The turning column of a robot arm has a low box behind it, where the cables come up. One part closes the rear of both. 150 a year.

Datum: turning axis, top of the column's foot plate; x rearward, y to the far side, z up.

- Side walls: inner faces at y = ±198.65. They reach back to x = 156 up to z = 214, and to x = -39 above that.
- A deck, its top at z = 768, and two upright cheeks on it end at x = -51.35. The part must meet both.
- Cables of 28, 14 and 10 mm rise out of the low box near x = 38 and enter the column near z = 413. Two more, 15 and 8 mm, leave the box at (105, -150).
- M6 screws on the column: hood at y = ±117, z = 258 and 558; terminal box at ±112, 648; cable clamp at 62 and -46, 538; earth at 100, 553.
- A crash stop twists the column, 394 × 404 mm between wall centres, by 13 kN·m.

One folded sheet can close column and box without a seam at the step. I take 6.35 mm S235, laser-cut 397.3 mm wide to fit between the side walls, with two bends of 8 mm inside radius. It rises from the foot plate at x = 150, runs forward at z = 208 and climbs to z = 788. That is 20 mm above the deck, so it also meets the cheeks.

The 6 mm by which the side walls stand proud leaves a corner for the weld. The sheet is thick enough for M6 threads, so the nine screws need no nuts.

Two rounded windows pass the cables, and a 40 mm hole takes a grommet for the other pair. The upper window, 150 wide and 170 high, is the weak place. Twist gives 13,000 / (2 × 0.159) = 41 N/mm, or 8.1 kN in each strip beside it. 8.1 kN × 85 mm / 16,200 mm³ is 42 MPa.

The model, in CadQuery:

```python
"""Rear wall. x and y are the brief's; z = 0 is the underside of the sheet's level part, 201.65 above the top of the foot plate.
The heights among the sizes below count from the floor, 742 under the top of the foot plate."""

import cadquery as cq

WALL = 6.35
STAND_H, TABLE_H = 505, 215  # floor to base face; base face to turntable top
TABLE_Z = STAND_H + TABLE_H
COLUMN_HALF = 205
CHEEK_FACE = COLUMN_HALF - WALL

TRUNK_CLAMP_SCREWS = (-62, 46)
COLUMN_REAR = -45
BOX_REAR = 150
TURRET_FOOT_T = 22  # thickness of the column's foot plate, whose underside is faced after welding
COLUMN_FOOT = TABLE_Z + TURRET_FOOT_T
BOX_TOP = 950
REAR_WALL_TOP = 1530
GROMMET = 40
HOOD_HALF = 100
HOOD_FOOT = BOX_TOP + 10
HOOD_TOP = 1340
HOOD_SCREWS = [(s * (HOOD_HALF + 17), z) for s in (-1, 1) for z in (HOOD_FOOT + 40, HOOD_TOP - 40)]
GROMMET_AT, TERMINALS_Z, TERMINAL_SCREWS, WALL_EARTH, TRUNK_CLAMP_Z = (105, -150), 1390, (-112, 112), (100, 1295), 1280

r = 8  # inside bend radius
outer_r = r + WALL
underside = BOX_TOP - WALL  # height of z = 0 above the floor
top, foot = REAR_WALL_TOP - underside, COLUMN_FOOT - underside

# up behind the column, across the low box, down to the foot
sheet = (
    cq.Workplane("XZ")
    .moveTo(COLUMN_REAR - WALL, top)
    .lineTo(COLUMN_REAR - WALL, outer_r)
    .tangentArcPoint((outer_r, -outer_r))
    .lineTo(BOX_REAR - outer_r, 0)
    .tangentArcPoint((r, -r))
    .lineTo(BOX_REAR - WALL, foot)
    .lineTo(BOX_REAR, foot)
    .lineTo(BOX_REAR, -r)
    .tangentArcPoint((-outer_r, outer_r))
    .lineTo(COLUMN_REAR + r, WALL)
    .tangentArcPoint((-r, r))
    .lineTo(COLUMN_REAR, top)
    .close()
    .extrude(CHEEK_FACE, both=True)
)

# harness windows
level_window = cq.Workplane("XY").box(110, 150, 4 * WALL).edges("|Z").fillet(20).translate((28, 0, 0))
wall_window = (
    cq.Workplane("XY")
    .box(4 * WALL, 150, 170)
    .edges("|X")
    .fillet(20)
    .translate((COLUMN_REAR, 0, 1155 - underside))
)
grommet = cq.Workplane("XY").center(*GROMMET_AT).circle(GROMMET / 2).extrude(2 * WALL, both=True)

# hood, terminal box, trunk clamp and earth screws
screws = [
    *HOOD_SCREWS,
    *((y, TERMINALS_Z) for y in TERMINAL_SCREWS),
    *((-x, TRUNK_CLAMP_Z) for x in TRUNK_CLAMP_SCREWS),
    WALL_EARTH,
]
screw_holes = (
    cq.Workplane("YZ", origin=(COLUMN_REAR, 0, -underside))
    .pushPoints(screws)
    .circle(6 / 2)
    .extrude(2 * WALL, both=True)
)

result = sheet.cut(level_window).cut(wall_window).cut(grommet).cut(screw_holes)
```
